Until a laboratory uses it, a bottomless well plate has a sticky underside that must stay free of dust. This part covers it, and closes the 96 wells above.

Requirements, from the centre of the sticky face:

- The face measures 107 x 72.5 mm and lies 2.2 mm above the bench when the plate stands upright. Nothing may touch the bench.
- Ribs 0.7 mm thick pass through the face at x = 0 and ±27, from y = ±33.05 outward. Other ribs bound the space at x = ±53.65 and y = ±38.35.
- The adhesive, a silicone which later holds glass at 8 N/m, must stay on the plate undamaged.
- A user with the plate upside down finds the part, lifts it with a fingernail and removes it in one pull of less than 1 N.
- One per plate, 20,000 a year.

A thin film that lets go more easily than glass does the job: 0.1 mm polyester with a release coat of 5 N/m. The coat must be a fluorosilicone, since the usual silicone coat would bond to the silicone adhesive. Across the full 107 mm, peeling takes 5 x 0.107 = 0.54 N.

The film is blanked from the roll to the outline of the sticky face. It has no well holes, so it shuts the wells. Six slots, 1 mm wide, let the ribs through.

A flat tab would have nowhere to go, since ribs stand 2.1 mm beyond the long edge. The tab therefore runs out only 1 mm and folds back under the film, over a hot blade. The fold ends at y = 37.75, 0.6 mm short of the ribs.

The tab is 20 mm wide and 30 mm long, enough to pinch. A 0.8 mm gap lets a fingernail under it. Film, gap and tab take 1 mm in all, which leaves 1.2 mm above the bench. The tab's free corners are rounded to 1.5 mm.

The part in build123d (millimetres):

```python
"""Release liner. Coated polyester that lets go at 5 N/m.
The origin is the centre of the film's lower face, 0.1 below the sticky face; Z points up as the plate stands."""

from build123d import *

PITCH = 9
SLIDES, SLIDE_PITCH = 4, 3 * PITCH
SLIDE_X = [(n - (SLIDES - 1) / 2) * SLIDE_PITCH for n in range(SLIDES)]
GASKET_L = 107
GASKET_W = 72.5
GASKET_R = 1.5
CUT_R = 0.5
SLOT_L = 3.5
SLOT_W = 1
LINER_T = 0.1
TAB_L, TAB_W, TAB_NECK, FOLD_R = 30, 20, 1, 0.4  # the liner's pull tab is folded back under it
FOLD_Y = GASKET_W / 2 + TAB_NECK
TAB_DROP = 2 * FOLD_R + LINER_T


def seal_outline():
    """The plan of the sticky face, with a slot for each rib that passes through it."""
    with BuildSketch() as plan:
        RectangleRounded(GASKET_L, GASKET_W, GASKET_R)
        with GridLocations(SLIDE_PITCH, GASKET_W, SLIDES - 1, 2):
            SlotOverall(2 * SLOT_L, SLOT_W, rotation=90, mode=Mode.SUBTRACT)
    return plan.sketch


with BuildPart() as liner:
    with BuildSketch() as plan:
        add(seal_outline())
        with Locations((SLIDE_X[-1], GASKET_W / 2)):
            Rectangle(TAB_W, 2 * TAB_NECK)
        fillet(plan.vertices().sort_by_distance((SLIDE_X[-1], GASKET_W / 2, 0))[:2], CUT_R)
    extrude(amount=LINER_T)
    revolve(liner.faces().sort_by(Axis.Y)[-1], Axis((0, FOLD_Y, -FOLD_R), (-1, 0, 0)), 180)
    with BuildSketch(Plane.XY.offset(-TAB_DROP)) as tab:
        with Locations((SLIDE_X[-1], FOLD_Y - TAB_L / 2)):
            Rectangle(TAB_W, TAB_L)
        fillet(tab.vertices().group_by(Axis.Y)[0], GASKET_R)
    extrude(amount=LINER_T)

result = liner.part
```
